- Joins one castor and one levelling foot to each bottom corner of a welded 304 tube frame.
- Tube undersides are flush: 30 mm wide at the left corners, 40 mm at the right. Their edges are rounded by 3 mm. At the corner itself stands a post of the same width, whose open end is flush with them; its wall is 2 mm.
- Datum: the frame's outer corner, x along the width, y along the depth. Left and right, front and rear are mirrored.
- Foot, M12 stem: at (15, 70), but (20, 24) at the front right. The tubes leave room for the stem above.
- Castor, M12 stem 15 mm long: at (100, 54), but (100, 80) at the front left. Its wheel trails by 18 mm.
- Nothing may pass the frame's outer faces. At the front right a door closes 2 mm before them.
- Load: 250 kg and nine 2 kg pods on two diagonal corners, 268 x 9.81 / 2 = 1315 N.
- Clean room, wiped with isopropanol. 80 a year.

Four corners need two hands and different stem positions, but a flat plate can be turned over. So one plate has all four M12 holes, tapped right through, and each corner uses two of them.

It is laser-cut from 12 mm 304, which welds to the tubes and stands wiping. The thickness gives 12 / 1.75 = 6.9 turns of thread.

The worst bending comes from the castor at y = 80. With its trail, the load can stand 80 - 30 + 18 = 68 mm from the rail. If the rail alone held the plate, 1315 N x 68 mm over a section of 121 x 12 mm would give 31 MPa, which is low for 304. The side tube helps as well.

The plate measures 121 x 112 mm. Its outer edges lie 4 mm and 8 mm inside the frame's faces. Along the rail and the side tube they meet the flat, past the 3 mm radius, and the weld stays clear of the door. At the corner they miss the post's 2 mm wall and lie over its bore: with the post's end left open, slots of 4 - 2 = 2 mm and 8 - 2 = 6 mm would lead into it, where no wipe reaches. So the posts' designer is asked for a 2 mm cap of 304 in the lower end of each corner post, welded all round and ground flush before the plate goes on: 26 mm square at the left, 36 mm at the right, with corners rounded by 1 mm to enter the bore. The front right cap has a 14 mm hole at (20, 24) for the foot's stem; the other three also shut the post off from the plate's unused hole there. The plate's edges then meet flat metal at the corner too, and are welded to it. The corners have a 5 mm radius.

The part in build123d (millimetres):

```python
"""Foot plate."""

from collections import defaultdict
from build123d import *

X, Y, Z = Vector(1, 0, 0), Vector(0, 1, 0), Vector(0, 0, 1)
FOOT_PLATE_W, FOOT_PLATE_D, FOOT_PLATE_T = 125, 120, 12
FOOT_AT = (15, 70)
STEM_D = 12
CORNER_FOOT_AT = (20, 24)
CASTOR_AT = (100, 54)
INSET_CASTOR_AT = (100, 80)
PITCH = {3: 0.5, 4: 0.7, 5: 0.8, 6: 1, 8: 1.25, 12: 1.75}
THREADS = defaultdict(list)


def pair(middle, apart):
    return [middle - apart / 2, middle + apart / 2]


def on(bases, places):
    """The places, repeated on each base."""
    return [base * place for base in bases for place in places]


def raised(places, by):
    return on(places, [Pos(0, 0, by)])


CUT = Mode.SUBTRACT
UP = (Align.CENTER, Align.CENTER, Align.MIN)


def span(size):
    """From and to: as given, or a length about 0."""
    return sorted(size) if isinstance(size, (list, tuple)) else pair(0, size)


def rods(d, zs, places=(Pos(),), mode=Mode.ADD):
    """A round boss along the z axis of each place."""
    low, high = span(zs)
    if places:
        with Locations(raised(places, low)):
            Cylinder(d / 2, high - low, align=UP, mode=mode)


def bores(d, zs, places=(Pos(),)):
    rods(d, zs, places, CUT)


def sketch_plane(axis, extent):
    """Where a feature along the axis starts, and its length. Its sketch is in y, z for X; in x, z for Y; in x, y for Z."""
    low, high = span(extent)
    return Plane.YZ.offset(low) if axis == X else Plane.XZ.offset(-high) if axis == Y else Plane.XY.offset(low), high - low


def pad(us, vs, radius, extent, axis=Z, mode=Mode.ADD, spots=((0, 0),)):
    """A rectangle with round corners, extruded."""
    (u0, u1), (v0, v1), (plane, length) = span(us), span(vs), sketch_plane(axis, extent)
    with BuildSketch(plane) as outline:
        with Locations([(u + (u0 + u1) / 2, v + (v0 + v1) / 2) for u, v in spots]):
            RectangleRounded(u1 - u0, v1 - v0, radius) if radius else Rectangle(u1 - u0, v1 - v0)
    extrude(outline.sketch, length, plane.z_dir, mode=mode)


def thread(piece, male, d, pitch, zs, place=Pos()):
    """Notes a thread, which is drawn plain."""
    start, end = ((place * Pos(0, 0, z)).position for z in zs)
    THREADS[piece].append({"male": male, "d": d, "pitch": pitch, "from": list(start), "to": list(end)})


with BuildPart() as part:
    pad((4, FOOT_PLATE_W), (8, FOOT_PLATE_D), 5, (0, FOOT_PLATE_T))
    for spot in (FOOT_AT, CORNER_FOOT_AT, CASTOR_AT, INSET_CASTOR_AT):
        bores(STEM_D, (0, FOOT_PLATE_T), [Pos(*spot)])
        thread("Foot plate", False, STEM_D, PITCH[STEM_D], (0, FOOT_PLATE_T), Pos(*spot))

result = part.part
```
